The knuckle joins a drone's left rear arm to its folding hinge and leads four cables, 1.1 mm and thinner, from one to the other. From the hinge's seat on the frame, the arm's line crosses the hinge axis at 3.5 mm and leaves it at 63.5 degrees. The base's flange is 18 mm across. A steel sleeve, 10.1 mm across and slightly tapered, stands on the axis up to 12.7 mm; its two stop wings reach 8.65 mm radius between 3.3 and 7.5 mm height. A 7.6 mm bush neck rises from it to a 9 mm pin head at 13.7 mm. The arm is a tube, 15 mm outside and 12.8 inside, that can begin 25 mm from the crossing. Its rotor lifts with 9.7 N at 152 mm. Outdoor use, 300,000 a year.

The piece has to hold a steel cartridge, guide cables round it and carry the arm's bending to the hinge: 9.7 x (152 - 25) = 1.2 N m where the arm begins, and 9.7 x 152 = 1.5 N m at the hinge axis. Glass-filled nylon is stiff enough, and moulding forms all of the passages at once.

The hub is 20.6 mm across over an 18.2 mm bore. Inside it a barrel with a wall of about 1 mm grips the sleeve, and the ring between them is the cables' room. A 1.5 mm rib behind each wing takes the stop's push. The hub ends at 13.6 mm, 0.1 mm under the pin's head, so the head doesn't clamp it.

A spigot reaches 21 mm past a slanted seam into the arm, with 0.08 mm of play. Two screws from below hold the arm on it. The cables lie in a channel 8.1 mm wide that is open below, so they can be laid in and no core is trapped. Even with that cut, the spigot sees only about 20 MPa at the seam.

The part in CadQuery (millimetres):

```python
"""Left rear knuckle.

The origin is where the arm's line crosses the hinge axis. x runs along that axis, away from the frame;
the hinge's seat lies at x = -3.5, so a height over the seat is x + 3.5.
"""

import math
import cadquery as cq

WALL = 1.2
PILOT = 1.35
BOSS = 3.8
REAR_HEADING = -40.5
REAR_LEAN = (3, 17)
REAR_SKEW, REAR_DIP = 22.5, 1  # the rear hinge's axis, forward of crosswise and downward
REAR_FOLD = 178
REAR_SEAT = 3.5  # from the crossing to the frame's seat
REAR_JOINT, JOINT_SLANT = 25.4, 1.07  # the slanted seam between knuckle and arm
REAR_TUBE = [(10.8, 7.7, 7.7, 2), (133, 5.9, 6.1, 2.4)]
TUBE_WALL, SPIGOT, CHANNEL = 1.1, 21, 8
ARM_SCREWS = [(9, 2.3), (16.5, 2.3)]  # beyond the seam
HUB_R, HUB_BORE, HUB_LOW, HUB_ROOF, HUB_TOP = 10.3, 9.1, 0.2, 12.7, 14.9
LUG_SPAN = 35
LUG_TOP = 5.5
RIB_LOW = 3.3
SLEEVE_R = 5.05
SLEEVE_DRAFT = 0.55
BARREL_R = 5.95
WING_T = 1.2
WING_TOP = 7.5
BUSH_NECK = 7.6
PIN_NECK = 13.7
PIN_HEAD_R = 4.5
HEAD_SEAT, HEAD_PLAY = PIN_NECK - 0.1, 0.15  # the head bears on the bush, and clears the knuckle that it keeps on
REAR_LUG, MAGNET_ANGLE = 89, 185  # angles from the open arm
PRESS = 0.03


def slope(degrees):
    return math.tan(math.radians(degrees))


def polar(r, degrees):
    return r * math.cos(math.radians(degrees)), r * math.sin(math.radians(degrees))


def drawn(x0, x1, y0, y1, z, amount, taper):
    """An oblong at height z extruded upward with draft; a negative taper widens it."""
    y0, y1 = sorted((y0, y1))
    dx, dy, inset = x1 - x0, y1 - y0, amount * slope(taper)
    return (
        cq.Workplane("XY")
        .wedge(dx, amount, dy, inset, inset, dx - inset, dy - inset, centered=False)
        .rotate((0, 0, 0), (1, 0, 0), 90)
        .translate((x0, y1, z))
    )


def revolved(*points):
    """(r, z) points revolved about Z."""
    return cq.Workplane("XZ").polyline(points).close().revolve(360, (0, 0, 0), (0, 1, 0))


def oval(x, a, b, n=2):
    """A closed curve across x with half axes a and b; n = 2 is an ellipse, more is fuller."""
    turns = [math.radians(-90 + 18 * k) for k in range(20)]
    reach = [(abs(math.cos(t)) ** n + abs(math.sin(t)) ** n) ** (-1 / n) for t in turns]
    points = [cq.Vector(x, a * r * math.cos(t), b * r * math.sin(t)) for r, t in zip(reach, turns)]
    return cq.Wire.assembleEdges([cq.Edge.makeSpline(points, periodic=True, parameters=list(range(21)))])


def arm_ways(heading, lean):
    """The way along an arm, and its motor's axis, which stands square on it."""
    out, ahead = (math.sin(math.radians(a)) for a in lean)
    up = cq.Vector(out, ahead, math.sqrt(1 - out * out - ahead * ahead))
    x, y = polar(1, heading)
    return cq.Vector(x, y, -(x * up.x + y * up.y) / up.z).normalized(), up


REAR_WAY, REAR_UP = arm_ways(REAR_HEADING, REAR_LEAN)
REAR_AXIS = cq.Vector(*polar(1, REAR_SKEW), -slope(REAR_DIP)).normalized()
REAR_NORMAL = REAR_WAY.cross(REAR_AXIS).normalized()

NECK_TURN = -math.degrees(REAR_AXIS.getAngle(REAR_WAY))  # from the hinge's axis to the neck, about z
ARM_ROLL = math.degrees(math.atan2(REAR_NORMAL.cross(REAR_UP).dot(REAR_WAY), REAR_NORMAL.dot(REAR_UP)))

# On the hinge's seat: z along its axis, x toward the open arm.
HUB_FRAME = cq.Location(cq.Plane(origin=(-REAR_SEAT, 0, 0), xDir=(0, -1, 0), normal=(1, 0, 0)))


def on_hub(body, place=cq.Location()):
    return cq.Workplane(obj=body.val().moved(HUB_FRAME * place))


def along_neck(body):
    return body.rotate((0, 0, 0), (0, 0, 1), NECK_TURN)


def stop_faces():
    """The angle of each face that meets a lug of the base, and the way that lies behind it."""
    return (REAR_LUG + LUG_SPAN, 1), (REAR_LUG - (LUG_SPAN + REAR_FOLD), -1)


def sleeve_radius(z):
    return SLEEVE_R - (z - RIB_LOW) * slope(SLEEVE_DRAFT)


def hub_room():
    """The inside of a knuckle's hub, from its seat: a barrel that grips the sleeve, a ring room for the leads, and a rib behind each of the sleeve's wings."""
    ceiling = (HUB_BORE - 0.1, 7.3), (7.1, 11.6), (BARREL_R + 0.1, 11.6)
    seat, neck = [(sleeve_radius(z) - PRESS / 2, z) for z in (RIB_LOW + 0.3, HUB_ROOF)], BUSH_NECK / 2 + 0.05
    room = revolved(
        (0, -1), (HUB_BORE + 0.03, -1), *ceiling, (BARREL_R, RIB_LOW), (SLEEVE_R + 0.15, RIB_LOW), *seat,
        (neck, HUB_ROOF), (neck, HUB_TOP + 0.5), (0, HUB_TOP + 0.5),
    )
    for face, behind in stop_faces():
        wing = drawn(4, 7, -behind * 0.06, behind * (WING_T + 0.3), RIB_LOW - 1, WING_TOP + 1.1 - RIB_LOW, SLEEVE_DRAFT)
        rib = drawn(5.15, 10, behind * WING_T, behind * (WING_T + 1.5), RIB_LOW, 11, -SLEEVE_DRAFT)
        room = room.union(wing.rotate((0, 0, 0), (0, 0, 1), face)).cut(rib.rotate((0, 0, 0), (0, 0, 1), face))
    # a rib for a magnet, which only the right knuckle carries; in the left one it stays empty
    return room.cut(drawn(5.3, 10, -1.3, 1.3, LUG_TOP, 9, -0.6).rotate((0, 0, 0), (0, 0, 1), MAGNET_ANGLE))


def tube(wall, first, last):
    """An arm's outside between two places, or what lies a wall inside it."""
    (x0, *root), (x1, *tip) = REAR_TUBE
    sections = []
    for x in (first, last):
        t = (x - x0) / (x1 - x0)
        a, b, n = (p + (q - p) * t for p, q in zip(root, tip))
        draft = max(0, (x - x0) * slope(0.56) - (root[0] - a)) * bool(wall)  # the long core needs more taper than the outside has
        high = max(0, (x - x0) * slope(0.56) - (root[1] - b)) * bool(wall)
        sections.append(oval(x, a - wall - draft, b - wall - high, n))
    return cq.Workplane(obj=cq.Solid.makeLoft(sections, True))


def past_seam(gap):
    """All beyond the slanted seam, in the neck's frame."""
    x = REAR_JOINT + gap
    return (
        cq.Workplane("XY", origin=(0, 0, -20))
        .polyline([(x - 14 * JOINT_SLANT, -14), (200, -14), (200, 14), (x + 14 * JOINT_SLANT, 14)])
        .close()
        .extrude(40)
    )


def knuckle_channel():
    """The leads' way along the neck, open below."""
    half = CHANNEL / 2 + 0.05
    channel = drawn(2, REAR_JOINT + SPIGOT + 2, -half, half, -9, 12.4, 1)
    tip = (BOSS - 0.2) / 2
    for x, y in screws:
        channel = channel.cut(
            cq.Workplane(obj=cq.Solid.makeCone(tip + 15 * slope(0.6), tip, 15, cq.Vector(x, y, 5), cq.Vector(0, 0, -1)))
        )
    hub_side = cq.Workplane("XY").box(60, 60, 30, centered=(True, True, False))
    return along_neck(channel).cut(on_hub(hub_side, cq.Location((6.4, 0, 0), (0, 1, 0), -89.4)))


screws = [(REAR_JOINT + x, y) for x, y in ARM_SCREWS]
head = PIN_HEAD_R + HEAD_PLAY

spigot = tube(TUBE_WALL + 0.08, REAR_JOINT - 9, REAR_JOINT + SPIGOT).rotate((0, 0, 0), (1, 0, 0), ARM_ROLL)
neck = tube(0, 1, REAR_JOINT + 10).cut(past_seam(0)).union(spigot.intersect(past_seam(-1)))

hub = revolved((0, HUB_LOW), (HUB_R, HUB_LOW), (HUB_R, 7.6), (7.9, 12.7), (5.6, HEAD_SEAT), (0, HEAD_SEAT))
below = cq.Workplane("XY", origin=(0, 0, -10)).box(60, 60, HUB_LOW + 10, centered=(True, True, False))
head_room = cq.Workplane("XY", origin=(0, 0, HEAD_SEAT)).box(
    2 * head, 24, HUB_TOP + 1 - HEAD_SEAT, centered=(True, True, False)
)
pilots = cq.Workplane("XY", origin=(0, 0, -9)).pushPoints(screws).circle(PILOT / 2).extrude(9.5)

knuckle = (
    along_neck(neck)
    .union(on_hub(hub))
    .cut(on_hub(below))
    .cut(on_hub(head_room))  # the neck clears the pin's head
    .cut(knuckle_channel())
    .cut(along_neck(pilots))
    .cut(on_hub(hub_room()))
)

result = knuckle.mirror("XZ")
```
